- Insulates one coil side from the steel of a servo motor's stator slot.
- The slot, measured from the motor's axis: top at radius 17, where it is 3.15 wide; flanks opening at 20° in all; round floor of radius 2.5, deepest at radius 25. The stack is 50 long.
- Inside it: 52 turns of 0.5 mm enamelled wire, which turn over 3 mm beyond each end of the stack. They need at least 2 mm of surface between copper and steel there.
- A cupped closing strip slides in along the top with the wire, inside the liner, and laps it down both flanks to radius 19.8. This lap keeps the wire from the steel at the liner's long edges.
- 325 V DC link, winding near 100 C, class F, then impregnated with resin.
- 54,000 a year.

With 54,000 a year, each liner should be one flat blank and one fold. Polyester laminate 0.25 mm thick is cut on a steel-rule die and folded hot over a round form. It is a class F material, and its fleece faces soak up the resin.

The round floor makes the single fold possible: the film runs down one flank, round the floor and up the other, with no crease for a wire to cut through. It follows the steel at 0.02 mm, which the resin fills.

The length is 55 mm, so 2.5 mm stands out at each end. That gives the surface distance asked for and still stops short of the turning wires at 3 mm. The long edges end just below the slot's top and leave it to the closing strip.

The model, in CadQuery:

```python
"""Slot liner."""

from math import cos, radians, sin, tan
import cadquery as cq

STACK_L = 50
SLOTS = 18
SLOT_PITCH = 360 / SLOTS
TOOTH_W = 2.8
SLOT_TOP = 17
SLOT_FLOOR = 25
FILM_T = 0.25  # polyester fleece laminate DMD, class F
LINER_OVER, RESIN = 2.5, 0.02  # the resin fills the play between liner and steel
LINER_L = STACK_L + 2 * LINER_OVER
FLANK = radians(SLOT_PITCH / 2)
FLOOR_CENTRE = (SLOT_FLOOR + TOOTH_W / 2) / (1 + sin(FLANK))  # of the round floor, which runs into both flanks


def slot_flank(x, inset=0):
    """A point of the slot on +x, so far from the tooth."""
    return x, x * tan(FLANK) - (TOOTH_W / 2 + inset) / cos(FLANK)


def mirrored(point):
    return point[0], -point[1]


def slot_line(top, inset=0):
    """The top of one flank of the slot on +x, its foot and the middle of the round floor."""
    radius = SLOT_FLOOR - FLOOR_CENTRE - inset
    start, foot = slot_flank(top, inset), slot_flank(FLOOR_CENTRE - radius * sin(FLANK), inset)
    return start, foot, (SLOT_FLOOR - inset, 0)


# the ends of the film are cut square to the flanks
LINER_TOP = SLOT_TOP + 3 * RESIN
END_SHIFT = FILM_T / 2 * sin(FLANK)
outer_start, outer_foot, outer_floor = slot_line(LINER_TOP - END_SHIFT, RESIN)
inner_start, inner_foot, inner_floor = slot_line(LINER_TOP + END_SHIFT, RESIN + FILM_T)

liner = (
    cq.Workplane("XY")
    .moveTo(*mirrored(outer_start))
    .lineTo(*mirrored(outer_foot))
    .threePointArc(outer_floor, outer_foot)
    .lineTo(*outer_start)
    .lineTo(*inner_start)
    .lineTo(*inner_foot)
    .threePointArc(inner_floor, mirrored(inner_foot))
    .lineTo(*mirrored(inner_start))
    .close()
    .extrude(LINER_L)
)

result = liner
```
